- Job: the fixed catch for two generator doors that close on one post. Each door's latch cam turns in behind it and draws the door onto its seal.
- Datum: the post's centre line and the wall's outer face.
- The post has two lips of 2 mm sheet, from 114 to 132 mm either side of the centre line. Their inner faces are 36 mm deep.
- The latch spindles stand 210 mm either side, at one height. Each cam reaches 52 mm from its spindle, and its flat face runs 39 mm deep. One cam opens upward, the other downward.
- Fixed stops on each latch reach 24 mm from the spindle toward the post.
- Each cam presses outward with about 140 N: 3.9 m of seal, 14 mm wide, at 5 kPa gives 273 N, and the latch takes half.
- Outdoor housing, -20 to 40 °C.
- 2,400 needed yearly.

One flat plate serves both doors. It is laser cut from 3 mm galvanised sheet, welded to the post's lips and powder coated with the post.

The thickness fills the step from the lips at 36 to the cams at 39. At 360 long, each end stops 30 short of a spindle. That gives the cam 22 of overlap and stays 6 clear of the latch's stops.

Bridging both lips matters. Each end overhangs its lip by 48, and a separate plate would twist an 18 mm lip of thin sheet. In one piece, each lip is braced by the other, even with one door open. Bending at the lip is 140 x 48 / (100 x 3² / 6) = 45 MPa, which is low for this steel.

The height is 100. As a cam swings in, it reaches up to about 42 above or below the spindle at the plate's edge, so 50 each way catches both hands of door. The corners are rounded to 10.

The model, in CadQuery:

```python
"""Keeper.

The origin is on the post's centre line, at the height of the spindles. y = 0 is the face
that lies on the lips, 36 mm in from the wall's outer face; y runs inward and z up.
"""

import cadquery as cq

BRACKET_T = 3
PIN_X = 1010
LATCH_AT = (800, 1005)
KEEPER_GAP = 30
KEEPER_H = 100

result = (
    cq.Workplane("XY")
    .box(2 * (PIN_X - LATCH_AT[0] - KEEPER_GAP), BRACKET_T, KEEPER_H, centered=(True, False, True))
    .edges("|Y")
    .fillet(10)
)
```
